When this underwater vehicle hangs from its crane, the stern overhangs the after lifting eye. In the tapering bay between them, a diagonal member on each side carries the shear from the upper corner beam to the lower one.

- Both beams are aluminium tubes, 110 mm in diameter with 10 mm walls. Their outer flanks lie in one plane.
- Each beam has a 16.5 mm cross hole for an M16 bolt. The holes are 1,763.5 mm apart.
- About 2.8 t hangs behind, at twice gravity, on two members. Along the diagonal that is a pull of some 35 kN.
- The hull's skin leaves at least 50 mm outside the beams' flanks, bolt heads included.
- It must come off to let batteries out.
- Flooded with seawater; the anodising bath takes 3 m.
- 48 a year.

A member that is only pulled can be a flat bar. I saw it from 70 × 16 mm 6061-T6, 1,823 mm long, with 30 mm beyond each hole. It lies flat on both tubes, and an M16 bolt through each lets it come off.

The bolt hole bears 35,000 / (16 × 16) = 137 MPa, well within yield. The net section beside the hole is 53.5 × 16 = 856 mm², so the pull itself is only 41 MPa. But the bar lies on one side of the tubes, its middle 8 mm off their flanks, so the pull also bends it: by up to 35,000 × 8 = 280,000 N mm on 53.5 × 16² / 6 = 2,283 mm³, or 123 MPa. That makes the net section the hardest-worked place, with 164 MPa against a yield of 240 MPa, and it holds. Bar and bolt head together stand 32 mm off the beams, inside the 50 mm allowed.

The holes are 16.5 mm, reamed in line with the beams' own on the welded frame. With the ordinary 17.5 mm the bolts would have three times the play, and the stern would sag further before the brace took load. At this length it fits the bath, so it is hard anodised.

The part in CadQuery (millimetres):

```python
"""Taper brace."""

import math
import cadquery as cq

PLATE = 12
X_TAIL_RIB = 3190
X_AFT_RIB = 4400
BEAM_AT = 765
BEAM_TAIL = 640
BRACE, BRACE_END, BRACE_EAR, BRACE_HOLE = (70, 16), 69, 30, 16.5

TAPER_BAY = (X_TAIL_RIB + PLATE, X_AFT_RIB)


def span(bay):
    return bay[1] - bay[0]


def beam_offset(x):
    return BEAM_AT - max(0, X_AFT_RIB - x) * (BEAM_AT - BEAM_TAIL) / span(TAPER_BAY)


def brace_line(bay):
    """The length between a brace's bolts."""
    low, high = bay[0] + BRACE_END, bay[1] - BRACE_END
    y_low, y_high = beam_offset(low), beam_offset(high)
    return math.hypot(high - low, y_high - y_low, y_high + y_low)


bay = TAPER_BAY

width, t = BRACE
length = brace_line(bay)

result = (
    cq.Workplane("XY")
    .moveTo(length / 2, 0)
    .rect(length + 2 * BRACE_EAR, width)
    .extrude(t)
    .faces(">Z")
    .workplane(origin=(0, 0, 0))
    .pushPoints([(0, 0), (length, 0)])
    .hole(BRACE_HOLE)
)
```
